The rigid neck of a robot welding torch (600 a year) surrounds a lever that rocks 0.9 degrees each way about a cross pivot, our zero: the lever is 15.6 mm thick there, 15 mm up to +24 with a 16 mm ferrule above, and 12.9 mm below -5.5. Two pivot pins, M8 x 0.5 with 12 x 2 mm heads, seat 14 mm out on left and right; an M18 x 1 spring bush, 8 mm long, seats 17 mm out in front at +18, and an M6 x 0.5 stop pin enters from one pivot side at +19.5. Below, an M18 x 1 baffle seats at -9 and passes on a 200 N knock from 84.5 mm under the pivot; the top, at +63, fits a 30 mm socket and takes a 17.95 x 9 mm sealed pilot and a 4 mm key pin, 12.75 mm forward and 3 mm deep, while a union nut ending at +46 pulls on a 30 mm-shaft snap ring at +58.

Bosses on three sides of a tube would waste much bar and milling time, so the neck is investment cast in CC754S brass, then turned, bored and tapped.

The bores follow the lever's swing. The snout's 14.2 mm bore leaves 0.35 mm beside the lever at full rock, and the 16.5 mm tube about the same at the pivot. From +22 the bore is 18 mm, for the ferrule and the sealed pilot.

The pivot bosses are 15 mm across with sunk seats for the pin heads. The front boss is 22 mm across. The thread relief of the snout is the weakest section: 200 N x 75.5 mm on 209 mm3 gives 72 MPa.

The 29.95 mm head has the snap-ring groove and a keyway 4.1 mm wide, open to the rim, so the pin bears on its flanks and stays clear of the seal bore. Cast flats, 21.8 mm across, lie just under the nut for a 22 spanner.

CAD program (CadQuery, mm):

```python
"""Nozzle body. The rigid neck: it carries the nozzle, the pivot pins and the stop pin; its bores stay clear of the lever."""

import cadquery as cq

M6F = (6, 0.5)
M8F = (8, 0.5)
M18F = (18, 1)
LEAD = 0.5
ROOT_R = 0.5
RELIEF = 2
SHORT_RELIEF = 1.5
BAFFLE_Z = 84
PIVOT_Z = 97
NUT_Z = 143
HEAD_Z = 160
KEYWAY_W, KEYWAY_L, KEYWAY_FLOOR = 4.1, 3.5, 10.6  # the key pin's way, open to the rim and clear of the seal bore
NUT_LEDGE = 12
CLIP_BORE = 28.6
CLIP_T = 1.5
CLIP_GROOVE_W = 1.6
TUBE_D, TUBE_END, PIN_BOSS_D, PIN_BOSS_L, PRESS_AT, PRESS_BOSS_D, PRESS_BOSS_L = 25, -8, 15, 16, 18, 22, 17
TUBE_BORE, HEAD_D, HEAD_FROM, PRESS_THREAD, PRESS_DEPTH = 16.5, 29.95, 47, 9.5, 13
SEAT_D, SNOUT_END, SNOUT_BORE, TUBE_FLOOR, HEAD_BORE, HEAD_BORE_FROM = 22, -19, 14.2, -6.5, 18, 22  # the snout carries the baffle
NECK_AF, NECK_FLAT_L, NECK_FLAT_ANGLE = 21.8, 10, 45  # cast for a 22 spanner, close under the union nut
HEAD_TOP, CLIP_AT = HEAD_Z - PIVOT_Z, NUT_Z + NUT_LEDGE - PIVOT_Z
PIN_HEAD_T = 2
PIN_SINK = 12.2
STOP_AT = 19.5
BAFFLE_T = 4
BAFFLE_TOP = BAFFLE_Z + BAFFLE_T - PIVOT_Z


def core(thread):
    """The tap drill of a thread."""
    return thread[0] - thread[1]


def turn(z, *steps):
    """Revolves a shaft that rises from z: each step is (diameter, top)."""
    points = [(0, z)]
    for d, top in steps:
        points += [(d / 2, z), (d / 2, top)]
        z = top
    points.append((0, z))
    return cq.Workplane("XZ").polyline(points).close().revolve(360, (0, 0), (0, 1))


def groove(root, middle, width):
    """An outside groove."""
    return cq.Workplane("XY", origin=(0, 0, middle - width / 2)).circle(root).circle(root / 2).extrude(width)


def relief(thread, shoulder, width=RELIEF):
    """The undercut of an outside thread below its shoulder."""
    return groove(thread[0] - 1.4 * thread[1], shoulder - width / 2, width)


def rims(*places):
    """The round edges given as (diameter, height)."""
    return lambda e: e.geomType() == "CIRCLE" and any(
        abs(2 * e.radius() - d) + (e.Center() - cq.Vector(0, 0, z)).Length < 1e-3 for d, z in places
    )


def flats(across, z0, z1, angle=0):
    """Two spanner flats."""
    return (
        cq.Workplane("XY", origin=(0, 0, z0))
        .polarArray(across, angle, 360, 2)
        .rect(across, 2 * across)
        .extrude(z1 - z0)
    )


def nozzle_body_casting():
    pin_boss = cq.Workplane("XZ", origin=(0, PIN_BOSS_L, 0)).circle(PIN_BOSS_D / 2).extrude(2 * PIN_BOSS_L)
    press_boss = cq.Workplane("YZ", origin=(0, 0, PRESS_AT)).circle(PRESS_BOSS_D / 2).extrude(PRESS_BOSS_L)
    head_rim = rims((TUBE_D, HEAD_FROM))
    return (
        turn(TUBE_END, (TUBE_D, HEAD_FROM), (HEAD_D, HEAD_TOP))
        .union(pin_boss)
        .union(press_boss)
        .edges()
        .filter(lambda e: head_rim(e) or (e.geomType() == "BSPLINE" and e.Center().z > PIN_BOSS_D / 2))
        .fillet(ROOT_R)
        .cut(flats(NECK_AF, NUT_Z - PIVOT_Z - NECK_FLAT_L, NUT_Z - PIVOT_Z, NECK_FLAT_ANGLE))
    )


body = (
    nozzle_body_casting()
    .union(turn(SNOUT_END, (M18F[0], BAFFLE_TOP), (SEAT_D, TUBE_END)))
    .cut(relief(M18F, BAFFLE_TOP, SHORT_RELIEF))
    .cut(groove(CLIP_BORE, CLIP_AT + CLIP_T - CLIP_GROOVE_W / 2, CLIP_GROOVE_W))
    .cut(turn(SNOUT_END, (SNOUT_BORE, TUBE_FLOOR), (TUBE_BORE, HEAD_BORE_FROM), (HEAD_BORE, HEAD_TOP)))
    .edges()
    .filter(rims((M18F[0], SNOUT_END), (HEAD_BORE, HEAD_TOP), (HEAD_D, HEAD_TOP)))
    .chamfer(LEAD)
)

keyway = (
    cq.Workplane("YZ", origin=(KEYWAY_FLOOR, 0, HEAD_TOP))
    .slot2D(2 * KEYWAY_L + KEYWAY_W, KEYWAY_W, 90)
    .extrude(HEAD_D / 2)
)
body = body.cut(keyway)

# pivot pins
for plane, y in (("ZX", PIN_BOSS_L), ("XZ", -PIN_BOSS_L)):
    body = body.copyWorkplane(cq.Workplane(plane, origin=(0, y, 0))).cboreHole(
        M8F[0], PIN_SINK, PIN_HEAD_T, PIN_BOSS_L
    )

# press boss thread
body = body.copyWorkplane(cq.Workplane("YZ", origin=(PRESS_BOSS_L, 0, PRESS_AT))).cboreHole(
    core(M18F), M18F[0], PRESS_THREAD, PRESS_DEPTH
)

# stop pin
body = body.copyWorkplane(cq.Workplane("ZX", origin=(0, TUBE_D / 2, STOP_AT))).hole(M6F[0], TUBE_D / 2)

result = body
```
